- Needed: a seal between a robot's connector plate and the cast box behind it, to IP65.
- The plate is 116 × 156 mm with 20 mm corner radii.
- The box's opening is 92 × 132 mm and shares the plate's centre.
- When the screws are tight, their shoulders hold plate and box exactly 1 mm apart.
- Eight screw shoulders, 5 mm in diameter, pass through: at (±52, ±55), (±52, 0) and (0, ±72) mm from the centre, the second figure along the plate's length.
- The screws' tapped holes go right through the box's wall; thread-locking compound seals the threads.
- The plate comes off for service. Indoors, 5 to 40 °C.
- 1,500 a year.

The gap is fixed, so thickness sets the squeeze. Foam of 1.5 mm pressed to 1 mm gives up a third of its height, enough to follow a milled face and a flat plate without bending the plate between screws. The foam must be closed-cell: open-cell foam squeezed by only a third still lets water through.

The ring follows the plate's outline and the box's opening and is 12 mm wide. The screws run along the middle of that width. Their 5 mm holes fit the shoulders and leave 3.5 mm of foam on each side. The foam can't stop water that creeps under a screw's head and along its thread; the compound does, so it is renewed each time the plate comes off.

It is a flat shape with no fine detail, so one stroke of a steel-rule die cuts outline, window and holes together.

The part in build123d (millimetres):

```python
"""Plate gasket."""

import math
from build123d import *

SUB = Mode.SUBTRACT


def top(z, x=0, y=0):
    return Plane((x, y, z), x_dir=(1, 0, 0), z_dir=(0, 0, 1))


def polar(r, angle):
    return r * math.cos(math.radians(angle)), r * math.sin(math.radians(angle))


def both(*spots):
    """Each spot, and its mirror image across the first axis."""
    return tuple((u, s * v, *more) for u, v, *more in spots for s in (1, -1))


def normals(rounds):
    """The outward direction of each straight that joins a round (u, v, radius) to the next, anticlockwise. A negative radius is a hollow."""
    return [math.degrees(math.atan2(b[1] - a[1], b[0] - a[0]) - math.acos((a[2] - b[2]) / math.dist(a[:2], b[:2]))) for a, b in zip(rounds, rounds[1:] + rounds[:1])]


def arcs_of(rounds):
    """For each round: centre, radius, the direction at which its arc starts, and its sweep."""
    if len(rounds) == 1:
        return [(Vector(rounds[0][:2]), rounds[0][2], 90, 360)]
    ways = normals(rounds)
    return [(Vector(u, v), r, ways[k - 1], (ways[k] - ways[k - 1]) % 360 - 360 * (r < 0)) for k, (u, v, r) in enumerate(rounds)]


def outline(rounds, inset=0):
    """The face that a string drawn round the rounds encloses."""
    arcs = [[c + Vector(polar(r - inset, a + sweep * t)) for t in (0, 0.5, 1)] for c, r, a, sweep in arcs_of(rounds)]
    if len(rounds) == 1:
        return Face(Wire.make_circle(rounds[0][2] - inset, top(0, *rounds[0][:2])))
    return Face(Wire([e for a, b in zip(arcs, arcs[1:] + arcs[:1]) for e in (Edge.make_three_point_arc(*a), Edge.make_line(a[2], b[0]))]))


FOAM = 1.5
PLATE = [(38, -58, 20), (38, 58, 20), (-38, 58, 20), (-38, -58, 20)]
PLATE_RIM = 12
PLATE_SCREWS = both((52, 55), (-52, 55), (0, 72)) + ((52, 0), (-52, 0))
shoulder_d = lambda m: m + 1
outside = outline(PLATE)
window = outline(PLATE, PLATE_RIM)
screws = PLATE_SCREWS
m = 4

with BuildPart() as foam:
    with BuildSketch():
        add(outside)
        add(window, mode=SUB)
        with Locations(*[s[:2] for s in screws]):
            Circle(shoulder_d(m) / 2, mode=SUB)
    extrude(amount=FOAM)

result = foam.part
```
